A child changes a toy robot's mode with a button in the sloping collar above its chest lamp. All depths are measured forward from the face of the circuit board behind it.
- A tactile switch on the board, in line with the button: plunger top at 5.0 mm when free, 1 mm stroke, 2.5 N. It should be held 0.3 mm in, so that nothing rattles.
- The shell's opening is a trapezoid, about 10.6 mm wide at the top, 7.2 mm at the foot and 6.9 mm high at its back. It widens forward with 0.5° of draft.
- Round the opening the shell has an inner face at 6.5 mm.
- The collar's outside slopes from about 8.6 mm at the top of the opening to 16 mm at its foot.
- Working travel 0.7 mm. The button must not fall out.
- 100,000 a year.

The button has to float between the shell and the switch, so it needs a stop in front and a pusher behind. It is moulded in ABS, like the shell that guides it.

Its body follows the opening with about 0.25 mm of play at the stop; the draft on both opens this to 0.3 mm at the top of the collar and 0.4 mm at its foot. The face slopes with the collar and stands about a millimetre or more proud of it, more than the 0.7 mm travel, so a finger can press it home. Two ears at the back make it 12.4 mm wide and bear on the shell's inner face.

From that stop a flat pin, 2.2 mm high and 0.6 mm thick, reaches back to 4.7 mm from the board, which holds the plunger 0.3 mm in. The switch's own spring returns the button.

A solid block this thick would sink at the face. Two pockets from behind leave 1.8 mm under the face, measured along the travel, and side walls of about 1.1 to 1.3 mm, with a web between them that backs the pin. The face measures only 1.3 mm squarely through. A web wide enough to back a round 2.2 mm pin would meet it at about 2.5 mm, and a sink line would show down the middle. So the web is only 0.7 to 0.8 mm thick at the face, and the pin is flattened to the web's thickness, so that the pockets' cores can draw past it.

CAD program (CadQuery, mm):

```python
"""Mode button, in the robot's frame: z is up, forward is -y, and the circuit board's face lies at y = -14.5."""

import cadquery as cq

RIB_DRAFT = 0.5
BUTTON = ((5, 140), (3.4, 133.6))
BUTTON_Y, BUTTON_Z = 21, 136
CHEST_BOARD_Y = 14.5
TACT_H = 4.7


def both(half):
    """A symmetric outline from its right half."""
    return [*half, *((-x, z) for x, z in reversed(half))]


def prism(path, y0, y1, draft=0.0):
    """The outline drawn forward from y0 to y1; with draft it narrows on the way."""
    return cq.Workplane("XZ", origin=(0, y0, 0)).polyline(path).close().extrude(y0 - y1, taper=draft)


def button_face(sunk=0.0):
    """What lies in front of the mode button's sloping face."""
    return (
        cq.Workplane("YZ")
        .polyline([(-33 + sunk, 132), (-23.6 + sunk, 142), (-40, 142), (-40, 132)])
        .close()
        .extrude(9, both=True)
    )


button = prism(both(BUTTON), -BUTTON_Y + 1.2, -35, RIB_DRAFT).cut(button_face())

# stop ears
ears = (
    cq.Workplane("XZ", origin=(0, -BUTTON_Y + 1.2, BUTTON_Z - 0.1))
    .rect(12.4, 3)
    .extrude(1.2)
)
pin = (
    cq.Workplane("XZ", origin=(0, -BUTTON_Y, BUTTON_Z))
    .circle(2.2 / 2)
    .extrude(-(BUTTON_Y - CHEST_BOARD_Y - TACT_H))
)
button = button.union(ears).union(pin)

# the pockets leave a thin web between them, and flatten the pin to it
pocket = prism(
    [(0.3, 138.9), (3.4, 138.9), (2.4, 134.7), (0.3, 134.7)], -18, -35, RIB_DRAFT
).cut(button_face(1.8))
button = button.cut(pocket).cut(pocket.mirror("YZ"))

result = button
```
